- Where the right wing of a foam aircraft meets its body, the body ends in a thin, swept foam shoulder. This piece protects that edge from stubble, stones and the wing being pushed on.
- Datum: the shoulder's foremost outer tip.
- From the tip, the body's joint face runs 28 mm back and inward, at 33° to the direction of flight. The wing's own face stands 1.2 mm away from it and must not be touched.
- The leading edge runs forward and inward from the tip and merges into the body's side. The foam's surface is given, and the piece must lie close on it above and below.
- It stays on for the aircraft's life, in sun and wet grass, and should help people to see the aircraft on the ground.
- Needed: 1,500 a year.

Only the surface needs guarding, so a thin skin does the job. I draw yellow PVC film over a copy of the shoulder and glue the cap on.

The film is 0.25 mm thick. It wraps the edge above and below and also closes over the outer 22 mm or so of the joint face, where the foam would otherwise crumble as the wing is pushed on. The innermost 6 mm of that face, where the shoulder is thickest, stays bare. In the 1.2 mm gap this leaves 0.95 mm to the wing.

The cap reaches about 18 mm inward from the tip and is some 78 mm long, so it covers the thin part of the shoulder and stops where the body grows thick. Its inner edge is a straight cut that leans 15°, and its front corners, above and below, are rounded by 2.5 mm, as a sharp corner of film would lift first.

CAD program (build123d, mm):

```python
"""Right shoulder cover.

The origin is not the shoulder's tip: it lies in the plane of the inner cut, at its front end. x runs back along the cut,
y outward, and z up, leaning 15 degrees outward. The tip of the foam is at about (65.3, 17.3, 4.6)."""

import math
from bisect import bisect
from functools import cache
from build123d import *

HULL = [(-0.4, 5, -8, -4, -6, 2, 2), (-3, 16, -11, 0, -6, 2.1, 2.1), (-10, 31, -14, 7, -6, 2.3, 2.2), (-20, 44, -16, 14, -5, 2.6, 2.4),
        (-42, 59, -17, 25, -4, 3.2, 2.7), (-62, 67, -18, 32, -2, 3.5, 2.8), (-102, 76, -18, 39, 1, 3.8, 3), (-125, 78, -18, 41, 3, 3.8, 3),
        (-150, 75, -19, 41, 4, 3.8, 3), (-180, 73, -19, 41, 4, 3.8, 3), (-205, 74, -19, 39, 4, 3.7, 3), (-240, 81, -19, 35, 4, 3.5, 3),
        (-270, 84, -18.5, 31, 4, 3.3, 3), (-300, 81, -16.5, 26, 4, 3.3, 3), (-330, 75, -14, 21, 3, 3.5, 3), (-362, 62, -11, 13, 2, 3.5, 3)]
STRAKE = [(-44, 53, -10, 6, -4, 2, 2), (-66, 69, -10, 10, -2, 2, 2), (-86, 80, -9, 13, -1, 2, 2), (-102, 92, -8, 15, 0, 2, 2), (-127, 120, -8, 16, 0, 2, 2)]
SHOULDER = (92, -102)
BLEND_R = 3
WING = [(56, 0.2, 0, -66, -378, 26), (93, 0.4, 0, -103, -397, 25.4), (110, 0.5, 0, -122, -405, 25.1), (135, 0.6, 0, -143, -418, 24.7),
        (170, 0.8, 0, -167, -435, 24.2), (300, 1.5, 0, -251.5, -500, 22.1), (425, 2.1, 0, -333, -562, 20.2), (440, 2.2, 0, -343, -570, 20),
        (451, 2.8, 8, -352, -575, 19.5), (459, 6, 28, -362, -577, 17.5), (465, 13, 52, -376, -578, 14.5), (469.5, 24, 72, -398, -578, 12),
        (473.5, 39, 85, -427, -579, 10), (477.5, 56, 90, -460, -579, 9)]
SWEEP = 33
FILM = 0.25
COVER_R = 2.5
SHOULDER_TRIM, SHOULDER_TILT = [(50.5, -48.5), (78, -115)], 15


def sin(degrees):
    return math.sin(math.radians(degrees))


def cos(degrees):
    return math.cos(math.radians(degrees))


SHOULDER_SIDE = Plane((*SHOULDER_TRIM[0], 0), Vector(SHOULDER_TRIM[1]) - Vector(SHOULDER_TRIM[0]), (0, 0, 1))
SHOULDER_SIDE = Plane(SHOULDER_SIDE.location * Rot(-SHOULDER_TILT, 0, 0))
LEADING_EDGE = Plane((WING[5][0], WING[5][3], 0), (cos(SWEEP), -sin(SWEEP), 0), (0, 0, 1))


def rounded(points, radius=0):
    with BuildSketch() as outline:
        Polygon(*points, align=None)
        if radius:
            fillet(outline.vertices(), radius)
    return outline.sketch


def panel(x0, x1, y0, y1, radius=0):
    return rounded([(x0, y0), (x1, y0), (x1, y1), (x0, y1)], radius)


def slab(outline, start, end, draft=0, on=Plane.XY):
    """An outline drawn out from one height to another, narrowing by the draft."""
    with BuildPart() as body:
        extrude(outline.moved(on.offset(start).location), amount=abs(end - start), dir=on.z_dir * math.copysign(1, end - start), taper=draft)
    return body.part


def own(shape, plane):
    """A shape of the aircraft's frame, seen from a piece's own."""
    return shape.transform_shape(plane.forward_transform)


def faired(rows, count, step):
    """Rows at even steps, on curves that pass through the given ones and never overshoot them."""
    knots = [0]
    for a, b in zip(rows, rows[1:]):
        knots.append(knots[-1] + math.dist(step(a), step(b)))
    rates = [[(v - u) / (t - s) for u, v in zip(a, b)] for a, b, s, t in zip(rows, rows[1:], knots, knots[1:])]
    slopes = [rates[0], *([2 * p * q / (p + q) if p * q > 0 else 0 for p, q in zip(a, b)] for a, b in zip(rates, rates[1:])), rates[-1]]
    even = []
    for s in (knots[-1] * k / count for k in range(count + 1)):
        k = min(bisect(knots, s) - 1, len(rows) - 2)
        h = knots[k + 1] - knots[k]
        t = (s - knots[k]) / h
        even.append([(1 + 2 * t) * (1 - t) ** 2 * a + t * (1 - t) ** 2 * h * p + t * t * (3 - 2 * t) * b + t * t * (t - 1) * h * q
                     for a, b, p, q in zip(rows[k], rows[k + 1], slopes[k], slopes[k + 1])])
    return even


def thickened(sections, normals, film):
    """The sections of a skin with a film laid on it; each stays flat."""
    laid = []
    for k, (row, normal) in enumerate(zip(sections, normals)):
        along = [(b - a).normalized() for a, b in zip(sections[max(k - 1, 0)], sections[min(k + 1, len(sections) - 1)])]
        outward = [(row[min(j + 1, len(row) - 1)] - row[max(j - 1, 0)]).cross(along[j]).normalized() for j in range(len(row))]
        shift = sum(n.dot(normal) for n in outward) / len(row)
        laid.append([p + (n + a * ((shift - n.dot(normal)) / a.dot(normal))) * film for p, n, a in zip(row, outward, along)])
    return laid


def half_section(y, half, belly, back, widest, above, below):
    points = []
    for angle in (-90, -72, -56, -42, -29, -18, -8, 0, 7, 15, 24, 34, 45, 58, 73, 90):
        full, height = (above, back - widest) if angle > 0 else (below, widest - belly)
        reach = (abs(cos(angle)) ** full + abs(sin(angle)) ** full) ** (-1 / full)
        points.append(Vector(half * reach * cos(angle), y, widest + height * reach * sin(angle)))
    return points


def pod(rows, film=0):
    sections = [half_section(*row) for row in faired(rows, 2 * len(rows) + 3, lambda row: row[:2])]
    wires = []
    for row in thickened(sections, [Vector(0, 1, 0)] * len(sections), film):
        row = [Vector(0, row[0].Y, row[0].Z), *row[1:-1], Vector(0, row[-1].Y, row[-1].Z)]
        side = Edge.make_spline(row, [Vector(row[1].X, 0, 0), Vector(-row[-2].X, 0, 0)], parameters=list(range(len(row))), scale=False)
        wires.append(Wire([side, side.mirror(Plane.YZ)]))
    return Solid.make_loft(wires)


@cache
def forebody(film=0):
    """The hull, with the shoulders blended into it."""
    with BuildPart() as skin:
        add(pod(HULL, film))
        add(pod(STRAKE, film))
        fillet([edge for edge in skin.edges(Select.NEW) if edge.bounding_box().size.Y > 5], BLEND_R - film)
    return skin.part


def shoulder(film, inboard):
    """The right shoulder, outboard of the cover's edge."""
    seam = Plane((*SHOULDER, 0), LEADING_EDGE.x_dir, (0, 0, 1))
    with BuildPart() as tip:
        add(own(forebody(film), SHOULDER_SIDE))
        add(slab(panel(-inboard, 110, -inboard, 40, COVER_R), -30, 40), mode=Mode.INTERSECT)
        add(own(slab(panel(film, 90, -80, 60), -35, 45, on=seam), SHOULDER_SIDE), mode=Mode.SUBTRACT)
    return tip.part


@cache
def make_right_shoulder_cover():
    with BuildPart() as cover:
        add(shoulder(FILM, 0))
        add(shoulder(0, 2), mode=Mode.SUBTRACT)
    return cover.part


result = make_right_shoulder_cover()
```
